Each slotted stay of a chest slides on a stud that has to stand firmly off the wall. This part carries the stud; 800 are needed a year.

- The wall is a hardwood board 20 mm thick, flat and open while this part goes on.
- The stud is M6, with a threaded end 7.5 mm long, square to the wall. It is locked in for good.
- The stay is a bar 2 mm thick and 17 mm wide. Its middle plane must run 14 mm from the wall, and it swings across this part.
- Between the bar and this part lies a nylon washer, 12 mm wide and 1.6 mm thick, which needs a flat seat.
- Two of the four stays hold the chest's drop front. There the bar pulls on the stud with up to 390 N, along the wall and within 20 degrees of level.

The washer and half the bar take 2.6 mm of the 14, so the stud's seat must stand 11.4 mm from the wall. I make it a round post on a plate, investment cast in brass, then drilled and tapped M6 right through. The post is 12 mm wide, the same as the washer, and has a 1 mm fillet at its foot.

The pull of 390 N at 14 mm tips the part with 5.5 N m. So the plate is long and narrow, 40 x 16 mm and 4 mm thick, and on the drop front it is fixed level, along the pull. Two 3.5 mm round-head screws sit 12 mm each side of the post. Tipping about the plate's end, the far one has a lever of 32 mm and pulls with about 160 N.

The screws' 7 mm heads clear the post's fillet by 1.5 mm. They stand 6.4 mm off the wall, well under the bar, whose near face is at 13 mm.

The part in CadQuery (millimetres):

```python
"""Stay guide."""

import cadquery as cq

L = 670
T = 20  # the wall
BREAK = 1  # fillet at the post's foot
ROUND_CLEAR = 3.8
STAY_X = 301
STAY_T = 2
STAY_PLATE_T = 4  # this part's plate
GUIDE_L = 40
GUIDE_W = 16
GUIDE_HOLE = 12
POST_D = 12
STUD_D = 6
WASHER_T = 1.6
POST_H = L / 2 - T - STAY_X - STAY_T / 2 - WASHER_T
BOTH = (-1, 1)


def roots(plate):
    """The edge where the post rises from its plate."""
    return plate.edges(cq.selectors.RadiusNthSelector(0)).edges("<Z")


guide = (
    cq.Workplane("XY")
    .slot2D(GUIDE_L, GUIDE_W, 90)
    .extrude(STAY_PLATE_T)
    .faces(">Z")
    .workplane(origin=(0, 0, 0))
    .circle(POST_D / 2)
    .extrude(POST_H - STAY_PLATE_T)
)
guide = roots(guide).fillet(BREAK)
guide = (
    guide.faces("<Z")
    .workplane(origin=(0, 0, 0))
    .pushPoints([(0, s * GUIDE_HOLE) for s in BOTH])
    .hole(ROUND_CLEAR)
    .faces(">Z")
    .workplane(origin=(0, 0, 0))
    .hole(STUD_D)
)

result = guide
```
